Inside a robot's elbow, a 0.43 kg motor drives the forearm's roll by a short belt, and this part holds it to the back of the roll reducer. From the roll axis, three M3 posts stand at radius 23 mm and 28°, 70° and 250°, and the motor's centre lies 32.8 mm out at 160°, adjustable by 1.5 mm each way along that line; the motor has a face 40 mm square, set level with the 0° line, a Ø30 by 2 mm pilot and two M3 threads on Ø46 mm at 45° and 225°. Screw heads that spin with the pulley sweep Ø26 mm about the axis and reach 1.5 mm past the posts' ends, the belt pulls with up to 43 N plus pretension, and motor and part enter together through a side window 60.5 mm high, measured square to the 0° line. Yearly need: 1,500.

All the fixings lie in one plane, so a flat plate does the work: 3 mm mild steel, laser cut and zinc plated.

The spinning screw heads dip into the plate's plane. Its edge is therefore hollowed to 15 mm about the roll axis, 2 mm clear of them, and still 0.5 mm clear when the plate is slid fully inward. The hollow takes the place of the motor's fourth corner and leaves a narrow web of 2.7 mm beside the Ø30.2 mm pilot hole.

Three slots, 3.4 mm wide and 3 mm between end centres, point along the belt. One Ø4 mm hole takes the hook of a spring balance, to set the tension. It lies 25 mm from the motor's centre, at 290°, where it is 1.5 mm clear of the motor's face. At 22 mm the face would cover 1.3 mm of it and leave 2.7 mm for the hook.

The outline wraps the posts at 6 mm radius and the motor's corners at 5 mm. That makes it 59.8 mm high, so it just passes the window.

The model, in CadQuery:

```python
"""Roll motor bracket. The roll axis stands at (0, 50); the motor bears on z = 0 and the posts on z = 3."""

import math
import cadquery as cq

ELBOW_OFFSET = 50
CLEAR = {2.5: 2.9, 3: 3.4, 4: 4.5, 5: 5.5, 8: 9}
PLATE_T, PULL_HOLE = 3, 4  # laser-cut plates, and the hole that a spring balance tensions a belt by


def polar(r, angle, about=(0, 0)):
    return about[0] + r * math.cos(math.radians(angle)), about[1] + r * math.sin(math.radians(angle))


def ring(d, count, start=0, about=(0, 0)):
    """A bolt circle."""
    return [polar(d / 2, start + 360 * k / count, about) for k in range(count)]


def grid(u, v, about=(0, 0), turn=0):
    """Four places, u and v to each side of a centre."""
    return [polar(b * v, turn + 90, polar(a * u, turn, about)) for a, b in ((1, 1), (-1, 1), (-1, -1), (1, -1))]


BIG = dict(pilot=30, pcd=46, m=3)
BELT4 = dict(pitch=2, teeth=79, driven=56, driver=35)


def pitch_r(belt, teeth):
    return teeth * belt["pitch"] / (2 * math.pi)


def centres(belt):
    """The distance between the pulleys at which the belt is taut."""
    free = belt["pitch"] * (belt["teeth"] - (belt["driven"] + belt["driver"]) / 2)
    return (free + math.sqrt(free**2 - 8 * pitch_r(belt, belt["driven"] - belt["driver"]) ** 2)) / 4


SLOT_TRAVEL = 3
TO_MOTOR4 = 160
J4_AT = (0, ELBOW_OFFSET)
MOTOR4 = polar(centres(BELT4), TO_MOTOR4, J4_AT)
BRACKET_POSTS = [polar(23, -a) for a in (250, 28, 70)]
BRACKET_SCREWS = [(y, ELBOW_OFFSET - z) for y, z in BRACKET_POSTS]


def outline(circles):
    """The wire of a taut band round the circles."""
    pairs = list(zip(circles, circles[1:] + circles[:1]))
    normals = [math.degrees(math.atan2(b[1] - a[1], b[0] - a[0]) - math.acos((a[2] - b[2]) / math.dist(a[:2], b[:2]))) for a, b in pairs]
    band = cq.Workplane("XY").moveTo(*polar(circles[0][2], normals[-1], circles[0]))
    for k, (a, b) in enumerate(pairs):
        wrap = (normals[k] - normals[k - 1]) % 360 - 360 * (a[2] < 0)
        band = band.threePointArc(polar(a[2], normals[k] - wrap / 2, a), polar(a[2], normals[k], a))
        band = band.lineTo(*polar(b[2], normals[k], b))
    return band.close()


def motor_plate(circles, motor_at, slots, slot_turn, pull_holes, m=4):
    """The motor's pilot and screws, and slots that let the belt be tensioned."""
    return (
        outline(circles)
        .extrude(PLATE_T)
        .faces(">Z")
        .workplane(origin=(0, 0, PLATE_T))
        .pushPoints([motor_at])
        .hole(BIG["pilot"] + 0.2)
        .pushPoints(ring(BIG["pcd"], 2, 45, motor_at))
        .hole(CLEAR[BIG["m"]])
        .pushPoints(pull_holes)
        .hole(PULL_HOLE)
        .pushPoints(slots)
        .slot2D(SLOT_TRAVEL + CLEAR[m], CLEAR[m], slot_turn)
        .cutThruAll()
    )


low, *high = [(*p, 6) for p in BRACKET_SCREWS]
corners = [(*p, 5) for p in grid(15, 16, MOTOR4)[:3]]

result = motor_plate([low, (*J4_AT, -15), *high, *corners], MOTOR4, BRACKET_SCREWS, TO_MOTOR4, [polar(25, 290, MOTOR4)], 3)  # the pull hole is clear of the motor's face
```
